- Spreads the light of a ball drone's team lamps, so that the colour shows from above and all round.
- Datum: the drone's axis, with z = 0 at the underside of the deck it shows through.
- Deck: 1.3 mm thick, with a round opening of 37.7 mm.
- Circuit board with the lamps: top face at z = −3.4 mm. It is fitted from below after this part and can hold it up.
- Four posts of 3.7 mm diameter stand between deck and board at (±18.5, ±9.3) mm.
- Propellers sweep 73 mm circles round (±41, ±41) mm, from about 10 mm above the datum.
- It sits inside a cage, and feels the shock of 2 m falls but no direct blows.
- 30,000 a year.

The lamps are points on a board, and they should look like one glowing ball. A near-hemisphere in opal PC does that, and PC takes the shock of falls. It is moulded, 1.1 mm thick, 37.4 mm across, and rises 18 mm above the deck. The propeller circles come within 21.5 mm of the axis, so they clear its 18.7 mm radius by almost 3 mm.

No screws are needed. A flange 40.4 mm across and 1 mm thick catches under the deck, 1.35 mm beyond the opening's edge. Four feet reach from the flange to the board. Flange and feet fill the 3.4 mm between deck and board, so the board traps the dome when it is screwed in. Notches in the flange fit round the four posts and stop it turning. The mould parts under the flange.

The part in OpenSCAD (millimetres):

```openscad
// Dome. Its z = 0 is the underside of the deck.

$fn = 192;
eps = 0.01;

frame_wall = 1.3;
deck_top = 4.1;  // this and board_z count from a level 2.8 below the underside of the deck
board_z = -1.8;
board_t = 1.2;
board_posts = [for (x = [-18.5, 18.5], y = [-9.3, 9.3]) [x, y]];  // clear of the dome on its way in
post_d = 3.7;
dome_d = 37.4;
dome_h = 18;
dome_wall = 1.1;
dome_flange_d = 40.4;
dome_flange_t = 1;
dome_foot_w = 3;

radius = dome_d / 2;
lean = 0.1;
top = frame_wall + dome_h;
ball_r = radius - lean;
foot_h = deck_top - frame_wall - dome_flange_t - board_z - board_t;

// A quarter circle about the ball's centre, from its equator to its pole.
function quarter(r) = [
    for (i = [0 : $fn / 4])
        let (a = i * 360 / $fn)
        [r * cos(a), top - ball_r + r * sin(a)]
];

module shell() {
    outer = quarter(ball_r);
    inner = quarter(ball_r - dome_wall);
    rotate_extrude()
        polygon(concat(
            [
                [radius - dome_wall, -dome_flange_t],
                [dome_flange_d / 2, -dome_flange_t],
                [dome_flange_d / 2, 0],
                [radius, 0]
            ],
            outer,
            [for (i = [len(inner) - 1 : -1 : 0]) inner[i]]
        ));
}

module dome() {
    difference() {
        shell();
        // notches that key it to the posts
        for (p = board_posts)
            translate([p.x, p.y, -dome_flange_t - eps])
                cylinder(d = post_d + 0.3, h = dome_flange_t + 2 * eps);
    }
    // feet on the board
    for (a = [0 : 90 : 270])
        rotate([0, 0, a])
            translate([dome_flange_d / 2 - 1 - 1.2 / 2, -dome_foot_w / 2, -dome_flange_t - foot_h])
                cube([1.2, dome_foot_w, foot_h + dome_flange_t / 2]);
}

dome();
```
